Close and carry one end of a pivot pin in a welded fork. All distances are from the fork's middle, along the pin.

- Fork cheek: 10 thick, outer face at 73, with a bored hole of 46.
- Pin: 34.98 across, ends at 73. Its end may be drilled and tapped.
- Ball bearing on the pin: its inner ring's face is at 58, and is 47 across. The part must clamp this ring and touch nothing that turns.
- The fork's width varies by about a millimetre from welding. The part must not squeeze the cheek. The pin's other end is already fixed.

Up to 10 kN passes from pin to cheek here. Dust and coolant mist. 240 a year.

The part is a plug and a lid in one. Its spigot, 45.96 across, slides in the cheek's hole, and its 35.02 bore takes the pin. Load goes from pin to spigot to cheek: 10 kN over 46 × 10 mm is 22 MPa, easy for C45.

The spigot is 16.5 long. With its end on the bearing ring at 58, the lid stops 1.5 mm short of the cheek. That gap takes up the fork's width, so the screw clamps the ring and never the cheek. The pin's end also stays 1.5 clear of the lid.

One countersunk M10 screw in the pin's end draws it home and lies flush. The lid is 85 across and 8 thick, and covers the hole against dust.

Everything is round and on one axis, so it is turned from bar. Spigot and bore must run true to each other.

CAD program (build123d, mm):

```python
"""Pivot cap. z = 0 is the lid's underside, 74.5 from the fork's middle; the spigot points to -z, toward the middle."""

from build123d import *

CLEAR = {4: 4.5, 5: 5.5, 6: 6.6, 8: 9, 10: 11, 12: 13.5, 14: 15.5, 16: 17.5}  # ISO 273
SUNK = 2.24  # an ISO 10642 head, in diameters
BALL_BORE = 35
CHEEK_T, CHEEK_GAP = 10, 126
PIN_PLAY = 0.04
BOSS_L = 116
CAP_D = 85
CAP_T = 8
CAP_SPIGOT = 46
CAP_SCREW = 10
CAP_FLOAT = 1.5  # the gap between lid and cheek, which takes up the width of the welded fork


def turned(*profile):
    """A solid of revolution about z from its half section (r, z)."""
    with BuildPart() as part:
        with BuildSketch(Plane.XZ):
            Polygon(*profile, align=None)
        revolve(axis=Axis.Z)
    return part.part


CAP_Z = CHEEK_GAP / 2 + CHEEK_T
SPIGOT_L = CAP_Z - BOSS_L / 2
spigot_l = SPIGOT_L + CAP_FLOAT

out, spigot, bore, end = CAP_D / 2, (CAP_SPIGOT - PIN_PLAY) / 2, BALL_BORE / 2 + 0.01, -spigot_l
hole, sunk = CLEAR[CAP_SCREW] / 2, SUNK * CAP_SCREW / 2

result = turned((sunk, CAP_T), (out - 1.5, CAP_T), (out, CAP_T - 1.5), (out, 0), (spigot, 0), (spigot, end + 0.8), (spigot - 0.8, end),
              (bore + 0.5, end), (bore, end + 0.5), (bore, 0), (hole, 0), (hole, CAP_T - sunk + hole))
```
